Design the hub that ties a spring-thrown crank to its shaft. The crank is a plate 9.8 mm thick with a 30 mm hole, to which the hub is fixed permanently; the crank is case-hardened after that. The shaft, 24.94 mm in diameter, has a driving square 18.94 mm across and 26 mm long, its corners left round at that diameter, starting at the crank's back face, and must slide in at assembly. A spacer 20 mm in diameter meets the hub's free end, and a spring's eye swings past 30 mm in front of the crank's back face. The eye's pin ends 25.5 mm in front of that face, with a 1 mm chamfer, and passes 16.1 mm from the shaft's axis. The spring gives 66 N m, but when buffers stop the crank the torque may average 400 N m for an instant. Yearly demand is 800.

The blows on the buffers decide the joint, as they load it both ways 1,000 times. A key would work loose, so the hub has a square bore, broached to 19 mm for 0.06 mm of play on the shaft. Over the 26 mm length, 400 N m presses on the flats, 16 mm wide between the rounded corners, with about 180 MPa at their ends.

The crank's plate alone would offer 9.8 mm of that square. The hub makes it 26 mm, as long as the shaft's own, and still clears the spring's eye and, by 0.8 mm at the chamfered edge, its pin.

A 29.94 mm spigot fills the crank's hole. In front of it the hub steps up to 32 mm, and this small shoulder sets its depth for welding. The square's corners are rounded to 1.5 mm, which leaves 2.2 mm of wall at the spigot and eases the stress there.

It is turned from 16MnCr5, broached and welded soft, and case-hardened with the crank. The end that meets the spacer is then ground.

The part in build123d (millimetres):

```python
"""Output hub."""

from build123d import *

RUN = 0.06
SQUARE = 19
SQUARE_R = 1.5
CRANK_T = 9.8
CRANK_HUB_D = 32
CRANK_HUB_L = 26
HUB_SPIGOT_D = 30


def outline(corners, plane=Plane.XY):
    """A closed outline through corners (a, b) or (a, b, radius)."""
    with BuildSketch(plane) as sketch:
        with BuildLine():
            Polyline(*[c[:2] for c in corners], close=True)
        make_face()
        for a, b, radius in (c for c in corners if len(c) == 3):
            fillet(sketch.vertices().sort_by_distance((a, b, 0))[0], radius)
    return sketch.sketch


def profile(corners):
    """The half section (radius, z) of a round piece."""
    return outline(corners, Plane.XZ)


def pad(length, width, radius, at=(0, 0, 0)):
    with BuildSketch(Plane(at)) as sketch:
        RectangleRounded(length, width, radius)
    return sketch.sketch


def square_hole():
    return pad(SQUARE, SQUARE, SQUARE_R)


length = CRANK_HUB_L
d = CRANK_HUB_D
length = length

r, spigot, edge = d / 2, (HUB_SPIGOT_D - RUN) / 2, CRANK_HUB_L - 0.5
with BuildPart() as hub:
    revolve(profile([(0, 0), (spigot, 0), (spigot, CRANK_T), (r, CRANK_T), (r, edge), (r + edge - length, length), (0, length)]), Axis.Z)
    extrude(square_hole(), length, mode=Mode.SUBTRACT)

result = hub.part
```
